- 1,200 a year, used outdoors in dry weather.
- Function: a sliding bolt that holds a drone's folding arm open. Heights count from the arm's axis, up positive.
- It slides upright in a 6 mm bore that ends under a roof at +13. The roof is 2 mm thick, with a 3.2 mm eye.
- A coil spring, 5.5 mm outside and 4.5 inside, pushes it down from the roof. It is 13.2 mm long when free, and 9.5 mm with the bolt down.
- The arm's tab has its top at -1, is 4 mm thick, and has a 6.4 mm hole. Over the last 4.5 mm of its leading end the top slopes down to -4.2, a ramp that lifts the bolt as the arm swings open.
- A finger wing with an M3 thread, 8 mm deep, rests at +15 and lifts the bolt.
- Lifted, it must clear the tab by about 0.5 mm and then stop.
- The tab pushes it sideways with 138 N.

Every feature is round and on one axis, so the stud is turned from bar. 303 stainless cuts freely and needs no coating that would wear off in the bore; it is passivated.

The body is 5.92 mm, with 0.08 mm of play in the bore. Its tip rests at -4, so it enters the tab by 3 mm. In shear, 138 N over 27.5 mm² is 5 MPa. A 0.6 mm bevel helps it ride up the tab and find the hole.

At +3.5 the body steps down to a 4.2 mm neck, and the spring sits on that shoulder. The neck ends at +9.5. When the stud is lifted by 3.5 mm, this second shoulder meets the roof, too wide for the 3.2 mm eye, and stops the travel with the tip 0.5 mm above the tab. An M3 stem passes the eye up to +21 and gives the wing 6 mm of thread.

The part in CadQuery (millimetres):

```python
"""Lock stud."""

import cadquery as cq

M3 = 3
LEAD_IN = 0.4
GAP = 30
INNER = GAP / 2
JAW_ROOF = 2
STUD_D = 5.92
STUD_TIP = -4
STUD_BODY = 7.5
STUD_NECK = 4.2
STUD_NOSE = 0.6
STUD_TOP = 21
STUD_LIFT = 3.5

STUD_STOP = INNER - JAW_ROOF - STUD_LIFT
STUD_OUTSIDE = [(M3 / 2 - LEAD_IN, STUD_TOP), (M3 / 2, STUD_TOP - LEAD_IN), (M3 / 2, STUD_STOP), (STUD_NECK / 2, STUD_STOP),
                (STUD_NECK / 2, STUD_TIP + STUD_BODY), (STUD_D / 2, STUD_TIP + STUD_BODY), (STUD_D / 2, STUD_TIP + STUD_NOSE), (STUD_D / 2 - STUD_NOSE, STUD_TIP)]

# The half section (r, z) of a round piece.
stud = (
    cq.Workplane("XZ")
    .polyline([(0, STUD_TOP), *STUD_OUTSIDE, (0, STUD_TIP)])
    .close()
    .revolve(360, (0, 0), (0, 1))
)

result = stud
```
